Each end of the waist belt is fixed to the frame beside the wearer's waist, and this part spreads the clamping over the webbing. The webbing is 50 wide and 2 thick. Two M4 button-head screws, with heads 7.6 across, go through it on its centre line, 10 and 32 mm from its cut end. They pull it against a flat plastic face.

If the belt alone resisted a hip drive's peak of 110 N m, at 215 mm above the hip, one end would see about 510 N along the webbing. The wearer's clothes touch the part, so it must be thin and must not cut cloth or webbing. Expect sweat and disinfectant. We need 100 a year.

Two screw heads alone would press on small spots and let the webbing tear from its holes. A flat plate under them grips nearly the full width.

It is 44 wide on the 50 mm webbing, so the belt's edges stay clear of the metal, and 40 long, which gives 9 mm beyond each hole's centre. The two holes are 4.5 across and 22 apart. Their rounded edges leave 1 mm of straight wall, so at 510 N they see 510 / (2 × 4 × 1) = 64 MPa of bearing pressure from the screws, even if the plate took the whole pull. The alloy yields at about 160 MPa.

It is laser-cut from 2 mm 5052-H32, which resists sweat and needs no tool. The corners are rounded at 6 mm so that they don't dig into cloth. The laser leaves the edges of both faces square, and one of them lies across the webbing where it pulls, so a plate left like that could cut webbing and clothes. All these edges, the holes' too, are therefore deburred and rounded to 0.5 mm. The holes then open to 5.5 mm at the faces, and the 7.6 mm heads still bear on a ring 1 mm wide. It is the same turned end for end, so one plate serves both sides.

The part in CadQuery (millimetres):

```python
"""Strap plate. Clamps a waist strap's end.

Built about its middle, which lies 21 mm from the strap's cut end; the webbing lies under z = 0 and the screws' heads on top.
WAIST_STRAP_HOLES are measured along the strap from the hip's axis, which is 40 mm from the cut end.
"""

import cadquery as cq

WAIST_STRAP_HOLES = (-30, -8)
STRAP_PLATE = (40, 44, 2)
EDGE_R = 0.5  # square edges would cut the webbing and clothes
THREADS = {3: (0.5, 3.4, 5.5, 2.5), 4: (0.7, 4.5, 7, 3), 5: (0.8, 5.5, 8.5, 4), 6: (1, 6.6, 10, 5), 8: (1.25, 9, 13, 6)}


def centred(width):
    return -width / 2, width / 2


STRAP_PLATE_HOLES = [(x, 0) for x in centred(WAIST_STRAP_HOLES[1] - WAIST_STRAP_HOLES[0])]

length, wide, thick = STRAP_PLATE
plate = (
    cq.Workplane("XY")
    .box(length, wide, thick, centered=(True, True, False))
    .edges("|Z")
    .fillet(6)
    .faces(">Z")
    .workplane(origin=(0, 0, thick))
    .pushPoints(STRAP_PLATE_HOLES)
    .hole(THREADS[4][1])
    .faces("|Z")
    .edges()
    .fillet(EDGE_R)  # both faces, the holes' edges too
)

result = plate
```
